A 44 g indoor quadcopter has a removable guard at each rotor, so 400,000 are needed a year. The owner fits and removes them by hand, with the propeller off. The datum is the rotor axis, with z = 0 at the guard's lowest allowed level (air enters the motor below it) and 0° pointing away from the craft's centre; sizes in mm.

- Motor sleeve: 8.98 across at z 0, 8.9 at z 4.1, then a 0.6 chamfer to its top at z 4.7. It has a slot 1.2 wide at 0°, and ports 1.7 wide at 45°, -45° and 180° whose upper edges are at z 2.0.
- Propeller: 56 across, hub from z 5.1, blades from z 8 to 11.
- Walls may meet the craft square to its sides, 45° either way from 0°. At 0.4 m/s that is 3.5 mJ, shared by two guards.
- Nothing may reach more than 33 from the axis: the craft is 124 across, and its rotors stand 58 apart.

A guard should bend in a knock and spring back, so I choose nylon (PA6), injection moulded.

The hoop covers 56° each way, which takes in the 45° where a flat wall touches. Its section is 1.3 x 1.3 at a radius of 32.3, so its inner edge is 3.65 outside the blade tips. Three struts pass under the blades, 1.1 wide, tapering from 2.5 deep at the collar to 1.3 before they turn up to the hoop. They flare into the collar, and the middle one also into the hoop.

The collar is 0.09 smaller than the sleeve. Nylon swells by about 0.06 in room air, so some grip remains. A key fills the slot and sets the direction.

Three barbs, 0.11 high, click under the upper edges of the ports. They are ramped both ways, so a firm pull frees them. A harder knock than the one asked for will fold the hoop.

The model, in CadQuery:

```python
"""Guard."""

import math
import cadquery as cq

DRAFT = 1
PLAY, LEAD_IN = 0.1, 0.3
CONE_Z = 20.6
SLEEVE_Z = 26.5
SLEEVE_R = 4.5
SLEEVE_DRAFT = 0.5
SLEEVE_CHAMFER = 0.6
KEY_WIDTH = 1.2
PORT_TOP_Z = 23.8
GUARD_Z = CONE_Z + 1.2  # the ports lie open under the collar
COLLAR_R, COLLAR_HEIGHT, BAND_Z, BAND_STEP = 5.2, 4.9, 2.9, 0.1
COLLAR_GRIP = 0.09  # more than the 0.06 by which nylon swells in room air
BARB_TURNS, BARB, BARB_RAMP, BARB_LAND, BARB_ANGLE = (-45, 45, 180), 0.15, 0.5, 0.4, 17  # three low barbs click under the tops of ports, and their ramps let a guard be pulled off
BARB_Z = PORT_TOP_Z - BARB_RAMP - GUARD_Z
HOOP_R, HOOP_WIDTH, HOOP_DEPTH, HOOP_ANGLE = 32.3, 1.3, 1.3, 56
HOOP_MID_Z, HOOP_END_Z = 11.7, 7.9
STRUT_WIDTH, STRUT_ROOT_Z, STRUT_ROOT, STRUT_TIP, KNEE_R, KNEE_Z = 1.1, 3.4, 2.5, 1.3, 27, 4.4
ROOT_BLEND = ((4.7, 3.4, 2.6), (5.4, 1.8, 2.55), (6.8, 0.9, 2.2))  # radius, width and depth of a strut where it flares into the collar
TOP_BLEND = ((0.1, 4), (0.9, 1.9), (2.2, 0.9))  # way down from the hoop and width of the middle strut where it flares into the hoop


def sector(profile, angle, turn=0):
    """A radial profile swept through an angle whose middle is turn from x."""
    wedge = cq.Workplane("XZ").polyline(profile).close().revolve(angle, (0, 0, 0), (0, 1, 0))
    return wedge.rotate((0, 0, 0), (0, 0, 1), turn - angle / 2)


def rounded_loft(sections, radius):
    """A smooth loft through rounded rectangles, each given by its plane, width and height."""
    wires = []
    for plane, width, height in sections:
        sketch = cq.Sketch().rect(width, height).vertices().fillet(radius).reset().moved(cq.Location(plane))
        wires.extend(face.outerWire() for face in sketch)
    return cq.Workplane(obj=cq.Solid.makeLoft(wires))


def sleeve_r(z):
    return SLEEVE_R - (z - CONE_Z) * math.tan(math.radians(SLEEVE_DRAFT))


def rib(x, y, length, thick, z0, z1):
    """A drafted rib along x that is length by thick at z1 and wider at z0."""
    grow = 2 * abs(z1 - z0) * math.tan(math.radians(DRAFT * 0.6))
    return (
        cq.Workplane("XY", origin=(x, y, z1))
        .rect(length, thick)
        .workplane(offset=z0 - z1)
        .rect(length + grow, thick + grow)
        .loft(ruled=True)
    )


def hoop_z(angle):
    """The hoop is highest in the middle."""
    return HOOP_END_Z + (HOOP_MID_Z - HOOP_END_Z) * math.cos(math.radians(angle * 90 / HOOP_ANGLE)) ** 2 * 0.3 + (HOOP_MID_Z - HOOP_END_Z) * 0.7 * (1 - (angle / HOOP_ANGLE) ** 2)


def strut_line(angle, side=0):
    """Root, knee and end of a strut, and its way at the end; side 1 gives its upper edge and -1 its lower."""
    end_z = hoop_z(angle)
    steep = math.radians(min(80, 2.1 * math.degrees(math.atan2(end_z - KNEE_Z, HOOP_R - KNEE_R))))
    half = side * STRUT_TIP / 2
    return ((COLLAR_R - 0.4, STRUT_ROOT_Z + side * STRUT_ROOT / 2), (KNEE_R, KNEE_Z + half),
            (HOOP_R - 0.85 * half * math.sin(steep), end_z + 0.85 * half * math.cos(steep)), (math.cos(steep), math.sin(steep)))


def strut(angle):
    (root, knee, end, way), (low_root, low_knee, low_end, low_way) = [strut_line(angle, side) for side in (1, -1)]
    run = cq.Vector(knee[0] - root[0], knee[1] - root[1]).normalized() * 1.1
    low_run = cq.Vector(low_knee[0] - low_root[0], low_knee[1] - low_root[1]).normalized() * 1.1
    arm = (
        cq.Workplane("XZ")
        .moveTo(*root)
        .lineTo(*knee)
        .spline([end], tangents=[(run.x, run.y), (1.1 * way[0], 1.1 * way[1])], scale=False, includeCurrent=True)
        .lineTo(*low_end)
        .spline([low_knee], tangents=[(-1.1 * low_way[0], -1.1 * low_way[1]), (-low_run.x, -low_run.y)], scale=False, includeCurrent=True)
        .lineTo(*low_root)
        .close()
        .extrude(STRUT_WIDTH / 2, both=True)
    )
    arm = arm.edges().filter(lambda e: e.Length() > 3).fillet(0.3)
    return arm.rotate((0, 0, 0), (0, 0, 1), angle)


def root_blend(angle):
    """The flare of a strut into the collar."""
    sections = []
    for r, width, depth in ROOT_BLEND:
        z = STRUT_ROOT_Z + (KNEE_Z - STRUT_ROOT_Z) * (r - COLLAR_R) / (KNEE_R - COLLAR_R)
        sections.append((cq.Plane((r, 0, z), (0, 1, 0), (1, 0, 0)), width, depth))
    return rounded_loft(sections, 0.3).rotate((0, 0, 0), (0, 0, 1), angle)


def top_blend():
    """The flare of the middle strut into the hoop."""
    root, knee, end, way = strut_line(0)
    bend = cq.Edge.makeSpline(
        [cq.Vector(x, 0, z) for x, z in (knee, end)],
        [cq.Vector(knee[0] - root[0], 0, knee[1] - root[1]).normalized() * 1.1, cq.Vector(way[0], 0, way[1]) * 1.1],
    )
    sections = []
    for down, width in TOP_BLEND:
        along = 1 - down / bend.Length()
        plane = cq.Plane(bend.positionAt(along), (0, 1, 0), bend.tangentAt(along))
        sections.append((plane, width, STRUT_WIDTH - PLAY))
    return rounded_loft(sections, 0.3)


def collar_bore(z):
    return sleeve_r(GUARD_Z + z) - COLLAR_GRIP / 2


def lip_notches():
    """The collar's lip is open over each barb."""
    floor, top = BARB_Z - BARB_LAND / 2, COLLAR_HEIGHT + 0.1
    return [sector([(COLLAR_R / 2, floor), (collar_bore(floor) + 0.01, floor), (collar_bore(floor) + 0.05, top), (COLLAR_R / 2, top)], BARB_ANGLE, turn) for turn in BARB_TURNS]


def guard_key(top):
    """A tapered key that fills the slot of the sleeve."""
    key = rib(SLEEVE_R - 0.1, 0, 0.9, KEY_WIDTH + 0.02, top, 0.8)
    return key.faces("<Z").edges("|X").chamfer(LEAD_IN)


def make_guard():
    bore, lip, crest = collar_bore, SLEEVE_Z - SLEEVE_CHAMFER - GUARD_Z, sleeve_r(PORT_TOP_Z) - BARB
    span = HOOP_ANGLE + math.degrees((STRUT_WIDTH / 2 + 0.1) / HOOP_R)
    barb = [(SLEEVE_R + 0.1, 0.3), (bore(0.3), 0.3), (crest, BARB_Z - BARB_LAND), (crest, BARB_Z), (SLEEVE_R, BARB_Z + BARB_RAMP), (SLEEVE_R + 0.1, BARB_Z + BARB_RAMP)]

    sections = []
    for k in range(-6, 7):
        angle = span * k / 6
        c, s = math.cos(math.radians(angle)), math.sin(math.radians(angle))
        plane = cq.Plane((HOOP_R * c, HOOP_R * s, hoop_z(angle)), (c, s, 0), (s, -c, 0))
        sections.append((plane, HOOP_WIDTH, HOOP_DEPTH))
    guard = rounded_loft(sections, 0.35)

    for angle in (-HOOP_ANGLE, 0, HOOP_ANGLE):
        guard = guard.union(strut(angle))
    guard = guard.union(top_blend())
    for angle in (-HOOP_ANGLE, 0, HOOP_ANGLE):
        guard = guard.union(root_blend(angle))

    collar = (
        cq.Workplane("XZ")
        .polyline([
            (bore(0) + 0.2, 0), (COLLAR_R - BAND_STEP - 0.03, 0), (COLLAR_R - BAND_STEP, BAND_Z - BAND_STEP), (COLLAR_R, BAND_Z), (COLLAR_R, STRUT_ROOT_Z),
            (COLLAR_R - 0.02, COLLAR_HEIGHT - 0.2), (COLLAR_R - 0.2, COLLAR_HEIGHT),
            (bore(lip) - SLEEVE_CHAMFER + 0.05, COLLAR_HEIGHT), (bore(lip) - SLEEVE_CHAMFER + 0.05, lip + SLEEVE_CHAMFER), (bore(lip), lip + 0.05), (bore(0.3), 0.3),
        ])
        .close()
        .revolve(360, (0, 0, 0), (0, 1, 0))
    )
    guard = guard.union(collar).union(guard_key(lip + SLEEVE_CHAMFER + 0.1))
    for notch in lip_notches():
        guard = guard.cut(notch)
    for turn in BARB_TURNS:
        guard = guard.union(sector(barb, BARB_ANGLE, turn))
    return guard


result = make_guard()
```
